This is the hidden core of the ring that corrects a binocular's right eyepiece. The user turns a rubber grip; this part has to pass the turning on to two pins, and let them move freely lengthwise.

Datum is the step on the eyepiece tube that the part sits against. The tube is 27 mm in diameter from there on, and the barrel's end face stands 6.7 mm away. The pins are 2.5 mm in diameter, opposite each other, and reach out to 14.87 mm from the axis. Their centres lie 3.35 mm from the datum and move 1 mm each way, as helical slots in the tube, of 8 mm lead, guide them through a quarter turn. The part's own end play must not move them.

The grip is EPDM, 32.8 mm outside, stretched on from one end. It must neither slip round at 0.5 N m nor creep off. Running is on ABS, with a trace of grease, in rain and frost. 50,000 a year.

Straight slots do what is asked: they push the pins round and leave them free lengthwise. Each is 2.6 mm wide. Its length allows the 1 mm stroke each way plus 0.1 mm, which is the ring's end play a side, so the ends never push a pin.

The body is 6.5 mm long, with a 27.2 mm bore and a wall of 1.8 mm. The pins reach 1.27 mm into it. At 0.5 N m each presses with 18 N, about 5.5 MPa on the slot's flank.

For the grip, six pointed ribs stand 0.4 mm out of the surface and carry the torque, about 5 N each. A bead 0.5 mm high round the end at the step keeps the rubber from creeping off toward the eye; the barrel's end face stops it the other way. The ribs are spaced so that the slots fall between them.

I choose acetal, because it slides well on ABS and against brass. It is moulded with two slides, which form the ribs and the slots, and is gated on the bead, where the rubber hides the mark.

The model, in FreeCAD:

```python
"""Diopter cam. Its straight slots carry the two pins round, along the tube's helical slots; its own end play doesn't reach the eyepiece.

X runs along the tube's axis toward the barrel. The datum, the tube's step, is at x = CUP_END (12.5); the part is drawn in the middle of its end play.
"""

import FreeCAD as App
import Part
from FreeCAD import Vector

PLAY = 0.1
BARREL_X = 19.2
TUBE_R = 13.5
PIN_D = 2.5
CUP_R = 16.4
CUP_END = 12.5
SLEEVE_R = 15.4
KEYS, KEY_H, BEAD_L = 6, 0.5, 0.8
CAM_TURN = 90
RING_X, RING_END = CUP_END + PLAY, BARREL_X - PLAY
DIOPTER_X = (RING_X + RING_END) / 2
DIOPTER_LEAD = 8
DIOPTER_TRAVEL = DIOPTER_LEAD * CAM_TURN / 720

AXIS = Vector(1, 0, 0)


def keyed(start, end, radius):
    """The cam's outside: ribs carry the torque, and a bead keeps the rubber on."""
    length = end - start - BEAD_L
    x, z = start + BEAD_L, radius - PLAY
    bead = Part.makeCylinder(radius + KEY_H, BEAD_L, Vector(start, 0, 0), AXIS)
    sleeve = Part.makeCylinder(radius, length, Vector(x, 0, 0), AXIS)
    outline = Part.makePolygon([
        Vector(x, 0, z + KEY_H),
        Vector(x, -KEY_H, z),
        Vector(x, 0, z - KEY_H),
        Vector(x, KEY_H, z),
        Vector(x, 0, z + KEY_H),
    ])
    rib = Part.Face(outline).extrude(AXIS * length)
    ribs = [rib.rotated(Vector(0, 0, 0), AXIS, i * 360 / KEYS) for i in range(KEYS)]
    return sleeve.multiFuse(ribs + [bead]).removeSplitter()


def slot(x, travel, width):
    """A straight slot along X, right across the part; its round ends are centred travel either side of x."""
    r = width / 2
    y = -CUP_R
    a, b = x - travel, x + travel
    outline = Part.Wire([
        Part.LineSegment(Vector(a, y, r), Vector(b, y, r)).toShape(),
        Part.Arc(Vector(b, y, r), Vector(b + r, y, 0), Vector(b, y, -r)).toShape(),
        Part.LineSegment(Vector(b, y, -r), Vector(a, y, -r)).toShape(),
        Part.Arc(Vector(a, y, -r), Vector(a - r, y, 0), Vector(a, y, r)).toShape(),
    ])
    return Part.Face(outline).extrude(Vector(0, 2 * CUP_R, 0))


bore = Part.makeCone(TUBE_R + PLAY, TUBE_R + PLAY + 0.07, RING_END - RING_X, Vector(RING_X, 0, 0), AXIS)
slots = slot(DIOPTER_X, DIOPTER_TRAVEL + PLAY, PIN_D + PLAY)

result = keyed(RING_X, RING_END, SLEEVE_R).cut(bore).cut(slots).removeSplitter()
Part.show(result)
```
